- Job: the gripping surface and outer shape of a prosthetic index finger, which turns 86° about its knuckle.
- Datum: knuckle axis, finger nearly open; x toward the middle finger, y toward the palm, z up.
- It covers an aluminium blade from x −3.9 to +0.9. The blade curves toward the palm, is 8.6 to 10 mm deep, tapers to 5 mm, and ends 81 mm along the curve. Three windows go through it.
- The tip must lie near y 30, z 79, where the thumb meets it.
- Two fixed posts stand at the knuckle, outer faces at x ±6.2. Between them a lever's eye reaches z 7.1 on the palm side. A rod hangs from it at x −1.5 to +0.8, in a relief in the blade's palm side, and swings out toward the palm as the finger shuts.
- A 3.9 mm pin head goes in from −x; a hub 5.8 mm over its corners from +x. At that end a 4.5 mm clip is then pushed across the pin from the palm side, and sits at x 6.3 to 6.8.
- The middle finger's surface is at x +13.
- Load: up to 43 N on the pad. Skin contact, sweat, splashes.
- 200 a year.

The finger must grip, feel soft and stay on its blade under 43 N. Silicone does the first two and stands sweat. It is poured round the blade in the mould and runs through the three windows, so it is keyed in place and can't be pulled off.

The body is 88 mm long on a curve that leans to 45° at the tip. Near the blade's end the pad has about 3.7 mm of silicone over the metal, and 7 mm stand beyond it, so the pinch closes on rubber.

The root is slotted 13 mm wide, which leaves 0.3 mm beside each post. The slot is open toward the palm and reaches z 7.4, above the lever's eye. Thin flaps cover the posts. A 4.3 mm hole lets the pin's head through on one side. On the other a 6.2 mm hole passes the hub and leaves room for the clip, which slides in under the flap from the palm and pushes it 0.3 mm aside. A nail, 9.6 × 11 mm, stands 0.4 mm proud of the back.

The model, in CadQuery:

```python
"""Index skin."""

from math import acos, atan2, copysign, cos, degrees, dist, exp, hypot, pi, radians, sin
import cadquery as cq

HUB_R = 4.3  # of sectors and levers
SHAFT_Y, CRANK_Z = -8, 74  # countershaft and crankshaft
KNUCKLE_Z, INDEX_Y = 107, -8
KNUCKLE_HEAD = 3.9
POST_T = 2
HUB_END = 0.3
SLOT_R, SKIN_GAP, NAIL_STEP = 5.4, 0.3, 0.4
LEAN = (0, 1, 3, 5, 12, 22, 28, 33, 40, 44, 45)  # toward the palm, at each tenth of a finger's length
PLUMP = ((1, 0.93), (0.95, 0.82), (0.85, 0.75), (0.79, 0.73), (0.79, 0.66), (0.75, 0.65), (0.66, 0.65), (0.62, 0.57), (0.56, 0.57), (0.49, 0.56))
GAP = 8.4  # room between the knuckle's posts
GEAR = 3  # width of the rocker
CORE, EYE = 4.76, HUB_R  # the core's thickness and eye
LENGTH, MIDDLE_LENGTH = 88, 89.5  # of the index and the middle finger
ROOT, SQUARE = 11, 3.2  # root's radius and squareness
NAIL = (9.6, 11)
EDGES = ((-8.2, 9.6), (-8.7, 10.8), (-9.3, 10.9), (-9.6, 9.9), (-9.5, 8.6), (-10, 7.7), (-9.9, 6.8), (-10, 5.7), (-10.1, 5), (-10.3, 4.1))  # at each tenth
CORE_RADII = ((0.15, 4.7), (0.33, 5), (0.45, 5), (0.58, 4.7), (0.73, 3.8), (0.89, 2.5))  # (share of the length, radius)
CORE_WINDOWS = ((0.2, 0.3, 2.6), (0.39, 0.48, 2.8), (0.57, 0.64, 2.3))  # from, to, radius: the silicone keys through them
CRANK_R = 9.2
ROD_L = 30.1
ROCKER_R = 8.5
CRANK_POSE = -28
EYE_R = 2.7
CORE_RELIEF_R = 3.3  # the room in the index's core round the rod's eye


def polar(radius, angle, about=(0, 0)):
    return about[0] + radius * cos(radians(angle)), about[1] + radius * sin(radians(angle))


def heading(a, b):
    return degrees(atan2(b[1] - a[1], b[0] - a[0]))


def corner(a, b, opposite):
    """The angle between the sides a and b of a triangle."""
    return degrees(acos((a * a + b * b - opposite * opposite) / (2 * a * b)))


CORE_X = GAP / 2 - HUB_END - GEAR / 2 - (GEAR + CORE) / 2  # the middle of the core

CRANK_AT, INDEX_AT = (SHAFT_Y, CRANK_Z), (INDEX_Y, KNUCKLE_Z)
DEAD_CENTRE = heading(CRANK_AT, INDEX_AT) - corner(dist(CRANK_AT, INDEX_AT), CRANK_R + ROD_L, ROCKER_R)


def rocker_angle(crank):
    pin = polar(CRANK_R, DEAD_CENTRE + crank, CRANK_AT)
    return heading(INDEX_AT, pin) + corner(dist(INDEX_AT, pin), ROCKER_R, ROD_L)


ROCKER_ANGLE = rocker_angle(CRANK_POSE)
ROCKER_PIN_AT = polar(ROCKER_R, ROCKER_ANGLE, INDEX_AT)


def link(a, ra, b, rb):
    """Two circles and the tangents between them, as thick as the core."""
    way, spread = heading(a, b), degrees(acos((ra - rb) / dist(a, b)))
    return (
        cq.Workplane("YZ", origin=(CORE_X - CORE / 2, 0, 0))
        .moveTo(*polar(ra, way + spread, a))
        .threePointArc(polar(ra, way + 180, a), polar(ra, way - spread, a))
        .lineTo(*polar(rb, way - spread, b))
        .threePointArc(polar(rb, way, b), polar(rb, way + spread, b))
        .close()
        .extrude(CORE)
    )


def section(left, right, back, front, n_back, n_front, mid):
    """An outline in x and y, widest at y = mid. n: 2 an ellipse, 4 nearly square."""
    centre, half, spans, edges = (left + right) / 2, (right - left) / 2, 10, []
    for high, power in ((back - mid, n_back), (front - mid, n_front)):
        fine = []
        for k in range(401):
            x = centre + half * copysign(abs(cos(k * pi / 400)) ** (2 / power), 200 - k)
            rise = sin(k * pi / 400) ** (2 / power) if 0 < k < 400 else 0
            fine.append((x, mid + rise * high))
        run = [0]
        for a, b in zip(fine, fine[1:]):
            run.append(run[-1] + dist(a, b))
        points = [cq.Vector(*fine[0])]
        for k in range(1, spans):
            s = run[-1] * k / spans
            i = sum(r <= s for r in run) - 1
            t = (s - run[i]) / (run[i + 1] - run[i])
            points.append(cq.Vector(*(u + (v - u) * t for u, v in zip(fine[i], fine[i + 1]))))
        points.append(cq.Vector(*fine[-1]))
        ways = [cq.Vector(0, copysign(run[-1] / spans, way * high), 0) for way in (1, -1)]
        edges.append(cq.Edge.makeSpline(points, tangents=ways, parameters=list(range(spans + 1)), scale=False))
    return cq.Wire.assembleEdges(edges)


def dome(row, depth, square=2):
    """Rows that close a body beyond this row: round from the side, and from the back as square as asked."""
    s, left, right, back, front, *rest = row
    centre, half, rows = (left + right) / 2, (right - left) / 2, []
    for angle in (12, 24, 36, 48, 58, 68, 76, 83):
        out, thick = sin(radians(angle)), cos(radians(angle))
        wide = half * (1 - out**square) ** (1 / square)
        rows.append((s + depth * out, centre - wide, centre + wide, back * thick, front * thick, *rest))
    return rows


def even(rows, count):
    """Rows at even steps, on curves that pass through the given ones and never overshoot them."""
    steps = [hypot(b[0] - a[0], max(abs(v - u) for u, v in zip(a[1:5], b[1:5]))) for a, b in zip(rows, rows[1:])]
    rates = [[(v - u) / h for u, v in zip(a, b)] for a, b, h in zip(rows, rows[1:], steps)]
    slopes = [rates[0], *([2 * p * q / (p + q) if p * q > 0 else 0 for p, q in zip(a, b)] for a, b in zip(rates, rates[1:])), rates[-1]]
    out = []
    for i in range(count):
        s, k = i * sum(steps) / (count - 1), 0
        while k < len(steps) - 1 and s > steps[k]:
            s, k = s - steps[k], k + 1
        t, h = s / steps[k], steps[k]
        out.append([(1 + 2 * t) * (1 - t) ** 2 * a + t * (1 - t) ** 2 * h * p + t * t * (3 - 2 * t) * b + t * t * (t - 1) * h * q
                    for a, b, p, q in zip(rows[k], rows[k + 1], slopes[k], slopes[k + 1])])
    return out


def lean(share):
    """A finger's lean, blended from tenth to tenth."""
    weights = [exp(-((10 * share - k) ** 2)) for k in range(len(LEAN))]
    return sum(w * a for w, a in zip(weights, LEAN)) / sum(weights) if share > 0 else 0


def spine(share):
    """The point (y, z) of a finger's middle line, from its knuckle."""
    step, leans = LENGTH * share / 60, [radians(lean(share * (k + 0.5) / 60)) for k in range(60)]
    return step * sum(map(sin, leans)), step * sum(map(cos, leans))


def across_finger(s):
    share = s / LENGTH
    return cq.Location(cq.Vector(0, *spine(share)), cq.Vector(1, 0, 0), -lean(share))


def finger_body(under=0):
    """A finger's outer shape about its knuckle, or only its last third, so far under the surface."""
    rows = [(LENGTH * k / 10, left + under, right - under, under - ROOT * back, ROOT * front - under, 2.4 + (SQUARE - 2.4) * 0.55**k, 2.4, 0)
            for k, ((left, right), (back, front)) in enumerate(zip(EDGES, PLUMP))]
    rows = rows + dome(rows[-1], LENGTH / 10 - under, 2.4)
    rows = even(rows[7:], 20) if under else even(dome(rows[0], -ROOT, SQUARE)[::-1] + rows, 56)
    return cq.Workplane(obj=cq.Solid.makeLoft([section(*r[1:]).moved(across_finger(r[0])) for r in rows]))


def finger_core():
    radii = ((0, EYE), *CORE_RADII)
    core = link(spine(radii[0][0]), radii[0][1], spine(radii[1][0]), radii[1][1])
    for (a, ra), (b, rb) in zip(radii[1:], radii[2:]):
        core = core.union(link(spine(a), ra, spine(b), rb))
    for a, b, r in CORE_WINDOWS:
        r *= LENGTH / MIDDLE_LENGTH
        core = core.cut(link(spine(a), r, spine(b), r))
    # the rod runs beside this flank; its relief is open toward the mould's slide
    pin = polar(ROCKER_R, ROCKER_ANGLE)
    return core.cut(link((pin[0], -HUB_R), CORE_RELIEF_R, pin, CORE_RELIEF_R))


def root_slot():
    """The room in a finger's root for its posts, and for its rocker"""
    half, heel = GAP / 2 + POST_T + SKIN_GAP, (-SLOT_R - 2, -15)
    top = -SLOT_R, ROCKER_PIN_AT[1] - KNUCKLE_Z + EYE_R + SKIN_GAP
    slot = (
        cq.Workplane("YZ", origin=(-half, 0, 0))
        .polyline([heel, top, (15, top[1]), (15, heel[1])])
        .close()
        .extrude(2 * half)
        .edges(cq.selectors.NearestToPointSelector((0, *top)))
        .fillet(4.5)
    )
    back = cq.Plane(origin=(0, *top), xDir=(1, 0, 0), normal=(0, top[0] - heel[0], top[1] - heel[1]))
    rounded = (
        cq.Sketch()
        .polygon([(-half, 0.1), (half, 0.1), (half, 25), (-half, 25), (-half, 0.1)])
        .vertices("<Y")
        .fillet(2)
    )
    return slot.intersect(cq.Workplane(back).workplane(offset=-30).placeSketch(rounded).extrude(60))


def flap_holes():
    """The ways in for the hub on the gear's side, where the clip sits too, and for the pin on the other"""
    wall = GAP / 2 + POST_T + SKIN_GAP
    hub = cq.Workplane("YZ", origin=(wall, 0, 0)).circle(3.1).extrude(6)
    pin = cq.Workplane("YZ", origin=(-wall, 0, 0)).circle(KNUCKLE_HEAD / 2 + 0.2).extrude(-6)
    return hub, pin


def nailed_finger():
    width, length = NAIL
    middle = sum(EDGES[-1]) / 2
    block = (
        cq.Workplane("XZ", origin=(middle, -1, 0))
        .rect(width, length)
        .extrude(10)
        .edges("|Y")
        .fillet(0.3 * width)
    )
    nail = cq.Workplane(obj=block.val().moved(across_finger(LENGTH - 1 - length / 2))).intersect(finger_body(-NAIL_STEP))
    return finger_body().union(nail)


skin = nailed_finger().cut(root_slot())
for hole in flap_holes():
    skin = skin.cut(hole)
skin = skin.cut(finger_core())

result = skin
```
